This is one sheet of the wound core in a gearless robot wheel motor; 1.2 million are needed a year. The 30 mm long core stands still inside a turning ring of 30 magnets with a 106 mm bore, on a 56.96 mm seat that has an axial groove, 3.1 mm wide and 1.1 mm deep at its narrow end, to set its angle. It has 27 teeth, each wound with 42 passes of 0.8 mm wire over 0.2 mm liners, and a flat 0.5 mm wedge closes each slot. Three sensors, 4.1 mm wide and 1.5 mm deep, sit in slot mouths at 140, 180 and 220° from the groove, centred 51.7 mm from the axis. Each tooth carries about 0.2 mWb, alternating at 75 Hz at 300 rpm, and peak torque is 13 N m.

The field alternates at only 75 Hz, so 0.5 mm M400-50A sheet is thin enough, and 60 sheets make the 30 mm. At 1.2 million a year a progressive die punches them; a bonding varnish insulates them and, baked under pressure, holds them together.

The outside is 105 mm, which leaves a 0.5 mm air gap. Teeth are 4.4 mm wide with parallel sides, so the flux density stays even along them: 0.2 mWb over 4.4 × 30 mm is 1.5 T. The yoke carries half that flux through 2.1 × 30 mm, or 1.6 T. Slots widen outward between the teeth, from a round floor to a flat roof that the wedge can bear on.

Slot mouths are 2.8 mm, enough for the wire to enter while the tooth tips still face most of the magnets. The three sensor slots open to 4.2 mm. A tab 3 mm wide and 1 mm high in the bore drops into the seat's groove and sets the core's angle at the groove's narrow end.

CAD program (build123d, mm):

```python
"""Lamination."""

import math
from build123d import *

SHEET_T = 0.5
TEETH, TOOTH_W, CORE_R, CORE_BORE = 27, 4.4, 52.5, 57
SLOT_FLOOR_R, TIP_R, MOUTH_W, HALL_MOUTH_W, SLOT_CORNER = 30.6, 51, 2.8, 4.2, 0.3
TAB_W, TAB_H = 3, 1  # clocks the core on the carrier
PITCH = 360 / TEETH
SLOT_CENTRE = (SLOT_FLOOR_R - TOOTH_W / 2) / (1 - math.sin(math.radians(PITCH / 2)))
SLOT_ROUND = SLOT_CENTRE - SLOT_FLOOR_R
HALL_ANGLES = (140, 180, 220)


def polar(r, angle):
    return r * math.cos(math.radians(angle)), r * math.sin(math.radians(angle))


def outline(*corners):
    """A sketch through corners (x, y), or (x, y, radius) where it is rounded."""
    with BuildSketch() as sketch:
        with BuildLine():
            Polyline(*[corner[:2] for corner in corners], close=True)
        make_face()
        for x, y, radius in (corner for corner in corners if len(corner) == 3):
            fillet(sketch.vertices().sort_by_distance((x, y, 0))[0], radius)
    return sketch.sketch


def mirrored(corners):
    return [(x, -y, *radius) for x, y, *radius in reversed(corners)]


def beside_tooth(along, across):
    """A point given along and across a tooth, seen from the slot that lies on the x axis."""
    x, y = polar(1, PITCH / 2)
    return along * x + across * y, along * y - across * x


SLOT_ROOF, SLOT_HALF_W = beside_tooth(TIP_R, TOOTH_W / 2)


def slot_outline(mouth):
    """A slot on the x axis: round floor, parallel teeth, a flat roof for the wedge, and a mouth that runs out past the core."""
    apex = TOOTH_W / 2 / math.sin(math.radians(PITCH / 2))
    side = [(SLOT_ROOF, SLOT_HALF_W, SLOT_CORNER), (SLOT_ROOF, mouth / 2), (CORE_R + 0.6, mouth / 2)]
    return outline((apex, 0, SLOT_ROUND), *side, *mirrored(side))


def slots():
    """Angle and mouth width of every slot."""
    angles = [PITCH * (k + 0.5) for k in range(TEETH)]
    return [(angle, HALL_MOUTH_W if round(angle) in HALL_ANGLES else MOUTH_W) for angle in angles]


def core_bore_outline():
    with BuildSketch() as bore:
        Circle(CORE_BORE / 2)
        with Locations((CORE_BORE / 2, 0)):
            RectangleRounded(2 * TAB_H, TAB_W, SLOT_CORNER, mode=Mode.SUBTRACT)
    return bore.sketch


with BuildPart() as lamination:
    with BuildSketch():
        Circle(CORE_R)
        add(core_bore_outline(), mode=Mode.SUBTRACT)
        add([Rot(0, 0, angle) * slot_outline(mouth) for angle, mouth in slots()], mode=Mode.SUBTRACT)
    extrude(amount=SHEET_T)

result = lamination.part
```
